This case holds the motor of a robot joint between its gear and its rear shield, in a housing at least 85 mm wide inside, which it enters through a 70 mm bore; 3,000 are needed a year. Measured from the gear ring's face, a 54 mm pilot enters 1.5 mm, a 21 x 3 mm shaft seal starts at 1.7, a 24 x 5 mm bearing at 6.1 with a wave spring of 19 N before it, and a bonded 55 mm stator at 8.6, its stack 26 mm long with 3 mm of winding at each end; the spinning magnets, of 30 mm bore, also start at 8.6 and so surround the bearing. The shield's face lies at 39.5 mm with a 55 mm pilot, eight M3 tie screws on a 62 mm circle run the whole length, one side beyond 31.5 mm from the axis stays free for a plug behind the first 5 mm, and the motor gives 1.6 Nm at most and must shed its heat.

Seal, bearing, stator and shield must share one axis, and heat must leave through the wall. Turned 6061-T6 aluminium serves both.

The magnets reach over the front bearing, so the bearing sits in a boss 28 mm across. That leaves 2 mm of wall round it and 1 mm to the magnets. A recess 6 mm deep round the boss takes the front winding with 0.5 mm to spare, and the front wall behind it keeps 3.4 mm. The stator stops on a ledge 0.8 mm wide.

Between its end rings the outside is turned down to 58.3 mm, so the tie screws run free beside it. The wall there is 1.65 mm and bears the screws' clamping: 8 × 2,000 N / 294 mm² = 54 MPa, which this alloy takes easily. A flat on the rear ring lets the plug pass.

The part in FreeCAD (millimetres):

```python
"""Large motor case. z = 0 is the face of the joint's housing; the gear ring's face, from which the brief measures, lies at z = 37, and z runs on toward the shield."""

import FreeCAD as App
import Part
from FreeCAD import Vector

CLEAR = {2: 2.4, 2.5: 2.9, 3: 3.4, 4: 4.5, 6: 6.6}
LEAD_IN = 0.5
FINE_FIT = 0.01  # the front bearing's play in its seat
BEARING_D = 24
BEARING_W = 5
WAVE_FITTED = 0.7
SEAL_D, SEAL_W, SEAL_STEP_D, SEAL_STEP_W, SPLINE_PILOT = 21, 3, 19, 0.7, 1.5
STATOR_LEDGE = 0.8
BEARING_BOSS_D = 28
SHIELD_PILOT = 1.2
LEAD_NOTCH = 5

gear_d = 70
ring_z, ring_t, ring_pilot_d = 29.5, 7.5, 54
tie_pcd, tie_m, tie_n = 62, 3, 8
stator_d, stack, winding, nest = 55, 26, 3, 6
flat_x = 31.5

case_z = ring_z + ring_t
seal_z = case_z + SPLINE_PILOT + 0.2
washer_z = seal_z + SEAL_W + SEAL_STEP_W
front_bearing_z = washer_z + WAVE_FITTED
chamber_z = front_bearing_z + BEARING_W
floor_z = chamber_z - nest  # the large motor reaches forward round the front bearing
stack_z = floor_z + 0.5 + winding
shield_z = stack_z + stack + winding + 0.7 + SHIELD_PILOT


def section(points):
    """A half section from corners (radius, z); a third number is a chamfer."""
    corners = [Vector(p[0], 0, p[1]) for p in points]
    outline = []
    for i, p in enumerate(points):
        corner = corners[i]
        if len(p) == 3:
            for neighbour in (corners[i - 1], corners[(i + 1) % len(corners)]):
                outline.append(corner + (neighbour - corner).normalize() * p[2])
        else:
            outline.append(corner)
    return Part.Face(Part.makePolygon(outline + [outline[0]]))


# Diameter, from z, to z: the tie screws run free beside it.
waist, z0, z1 = tie_pcd - CLEAR[tie_m] - 0.3, case_z + 5, shield_z - LEAD_NOTCH - 1.5

# The front bearing slides in its seat, on a wave washer; the seal goes in from the gear's side.
r, seat, bearing = gear_d / 2 - 0.1, stator_d / 2, (BEARING_D + FINE_FIT) / 2
boss = BEARING_BOSS_D / 2
profile = section([
    (ring_pilot_d / 2, case_z, 0.3),
    (r, case_z, LEAD_IN),
    (r, z0),
    (waist / 2, z0),
    (waist / 2, z1),
    (r, z1),
    (r, shield_z, LEAD_IN),
    (seat, shield_z, 0.3),
    # Round the front bearing's boss: the foot of the stator's seat, its ledge, and room for the winding.
    (seat, stack_z),
    (seat - STATOR_LEDGE, stack_z),
    (seat - STATOR_LEDGE, floor_z),
    (boss, floor_z),
    (boss, chamber_z),
    (bearing, chamber_z, LEAD_IN),
    (bearing, washer_z),
    (SEAL_STEP_D / 2, washer_z),
    (SEAL_STEP_D / 2, seal_z + SEAL_W),
    (SEAL_D / 2, seal_z + SEAL_W),
    (SEAL_D / 2, seal_z, 0.3),
    (ring_pilot_d / 2, seal_z),
])
case = profile.revolve(Vector(0, 0, 0), Vector(0, 0, 1), 360)

# Clearance holes for the tie screws, through both flanges.
tie_holes = []
for k in range(tie_n):
    hole = Part.makeCylinder(CLEAR[tie_m] / 2, shield_z - case_z + 2, Vector(tie_pcd / 2, 0, case_z - 1))
    hole.rotate(Vector(0, 0, 0), Vector(0, 0, 1), 180 / tie_n + 360 * k / tie_n)
    tie_holes.append(hole)
case = case.cut(tie_holes)

# A flat along the back of the module leaves the way for a plug between it and the housing.
plug_way = Part.makeBox(10, gear_d, shield_z, Vector(flat_x, -gear_d / 2, z1))
case = case.cut(plug_way)

result = case
Part.show(result)
```
